- A sweeping robot's dirt bin has a flap inside its mouth that falls shut when the bin is drawn out rearward. This part stays on the robot and holds the flap open while the bin is home.
- Coordinates: x rearward from the axle, z above the floor.
- Flap: hinged at x −14, z 106; underside 0.5 below the hinge's axis; 82 long; to be held 7° below level. It weighs about 1.4 N.
- Fixing place: the underside of a steel floor plate at z 112, free from x −95 to −22.
- The bin's door has a ledge from x −40 rearward, underside at z 108, which leaves with the bin.
- Litter passes beside it and may hit its end with 20 N from the side.
- Two per robot, 200 a year, each standing 10 inside the mouth's side edge.

The flap weighs next to nothing. Litter sets the strength, and the door's ledge sets the shape. A flat 3 mm piece of S235, laser-cut and welded on edge under the floor plate, needs no fold.

Its root takes 49 mm of the plate and ends at x −46, 6 mm ahead of the door's ledge. From there a 12 mm deep arm runs rearward under the ledge, with its top at z 101, 7 mm below it. The bin can therefore slide away over the arm.

The arm ends in a full round of 6 mm radius, placed to touch the flap's underside 36 mm from the hinge when the flap hangs at 7°. As the bin is pushed home, the hanging flap meets this round and slides up it without catching.

A sideways knock of 20 N at the tip bends the arm's root: 20 × 73 / (12 × 3² / 6) = 81 MPa, well within mild steel.

The part in CadQuery (millimetres):

```python
"""Flap finger. Hangs from the floor, and reaches in under the bin's door."""

import cadquery as cq

PLATE_T = 3
SKIN_T = 1.5
FLOOR_Z = 112
MOUTH_X = -95
DOOR_X = -40
DOOR_Z = (108, 236)
HINGE_X = -14
HINGE_T = 1
HINGE_PIN = 2
FLAP_A = 7
FINGER_REACH = 36
FINGER_R = 6
HINGE_R = HINGE_PIN / 2 + HINGE_T
FLAP_OPEN = cq.Location((HINGE_X, 0, DOOR_Z[0] - HINGE_R), (0, FLAP_A, 0))
FLAP_UNDER = HINGE_PIN / 2 - SKIN_T

x, y, z = (FLAP_OPEN * cq.Location((FINGER_REACH, 0, FLAP_UNDER - FINGER_R))).toTuple()[0]
root, top, low = DOOR_X - 6, z + FINGER_R, z - FINGER_R

finger = (
    cq.Workplane("XZ")
    .moveTo(MOUTH_X, FLOOR_Z)
    .lineTo(root, FLOOR_Z)
    .lineTo(root, top)
    .lineTo(x, top)
    .threePointArc((x + FINGER_R, z), (x, low))
    .lineTo(root, low)
    .close()
    .extrude(PLATE_T / 2, both=True)
)

result = finger
```
